A survey boat brings home its water sample in a bottle that stands on deck. Design the holder.

- Bottle: 90 mm across, 178 to the top of its shoulder, lifted in and out by hand.
- Deck: flat for 55 mm round the bottle's axis.
- Threaded M4 points lie under the deck on a 25 radius, one straight forward, the others at 120 degrees. Ten-millimetre screws must go 4.7 into them, through 2.3 of deck.
- Load: 2 kg at 22 m/s², so 44 N, also sideways at half the bottle's height.
- Rain and spray must run out.
- Sun and brackish water.
- 25 a year.

A deep cup holds the bottle without a strap. At 85 mm high, its rim comes close to the bottle's middle, 95 mm above deck, so a sideways jerk doesn't tip the bottle out. The bore is 91.5 mm, 0.75 mm of play all round, with a small lead-in at the rim. Nothing stops the bottle from being lifted, by a hand or a capsize.

Sintered PA12 suits 25 a year. The wall is 2.25 mm and the floor 6 mm. Counterbores leave 3 mm under the screw heads, which gives the 4.7 mm of thread and sinks the heads below the bottle.

The floor is 6 mm thick throughout, holds the screws and carries the bottle. A spout with a 5 mm hole drains the cup forward; the hole's lowest point lies 1 mm below the floor, so rain and spray run out. Pockets 4 mm deep between three ribs would save some 7 g, but they would have no outlet and keep about 7 ml.

The screws pass through the deck, and water would stand in their counterbores. So the cup and its screws are set in a sealant that stays soft, and the counterbores are filled with it over the heads.

The part in FreeCAD (millimetres):

```python
"""Cup."""

import FreeCAD as App
import Part
from FreeCAD import Vector

X = Vector(1, 0, 0)
Z = Vector(0, 0, 1)
CLEAR = {3: 3.4, 4: 4.5, 5: 5.5, 6: 6.6}  # clearance holes, ISO 273 medium
LEAD_IN = 0.6
BOTTLE_D = 90
CUP_D, CUP_H, CUP_FLOOR, CUP_SCREW_R, CUP_PLAY = 96, 85, 6, 25, 1.5
CUP_SPOUT_D, CUP_SPOUT_L, CUP_SPOUT_Z = 9, 4, CUP_FLOOR + 1.5  # drains the cup


def circle_of(radius, count, start=0):
    return [App.Rotation(Z, start + i * 360 / count).multVec(Vector(radius, 0, 0)) for i in range(count)]


CUP_SCREWS = circle_of(CUP_SCREW_R, 3)


def profile(*points):
    """The half section of a round piece: radius and height."""
    corners = [Vector(r, 0, z) for r, z in points]
    return Part.Face(Part.makePolygon(corners + corners[:1]))


def boss(d, start, way, length, edge=0.8):
    """A round boss with a broken edge at its free end."""
    r = d / 2
    outline = profile((0, 0), (r, 0), (r, length - edge), (r - edge, length), (0, length))
    solid = outline.revolve(Vector(0, 0, 0), Z, 360)
    return solid.transformed(App.Placement(start, App.Rotation(Z, way)).toMatrix())


def drill(d, start, way, depth):
    return Part.makeCylinder(d / 2, depth, start, way)


r, inner = CUP_D / 2, (BOTTLE_D + CUP_PLAY) / 2
cup = profile((0, 0), (r - 1, 0), (r, 1), (r, CUP_H - 0.5), (r - 0.5, CUP_H), (inner + LEAD_IN, CUP_H),
              (inner, CUP_H - 2), (inner, CUP_FLOOR), (0, CUP_FLOOR)).revolve(Vector(0, 0, 0), Z, 360)
for p in CUP_SCREWS:
    cup = cup.cut(drill(CLEAR[4], p, Z, CUP_FLOOR))
    cup = cup.cut(drill(9, p + Z * (CUP_FLOOR / 2), Z, CUP_FLOOR))
# The floor has no pockets, so that all its water reaches the spout
root = (inner + r) / 2  # the spout starts in the middle of the wall
cup = cup.fuse(boss(CUP_SPOUT_D, Vector(root, 0, CUP_SPOUT_Z), X, r - root + CUP_SPOUT_L)).removeSplitter()
cup = cup.cut(drill(5, Vector(inner - 3, 0, CUP_SPOUT_Z), X, 2 * CUP_SPOUT_D))

result = cup
Part.show(result)
```
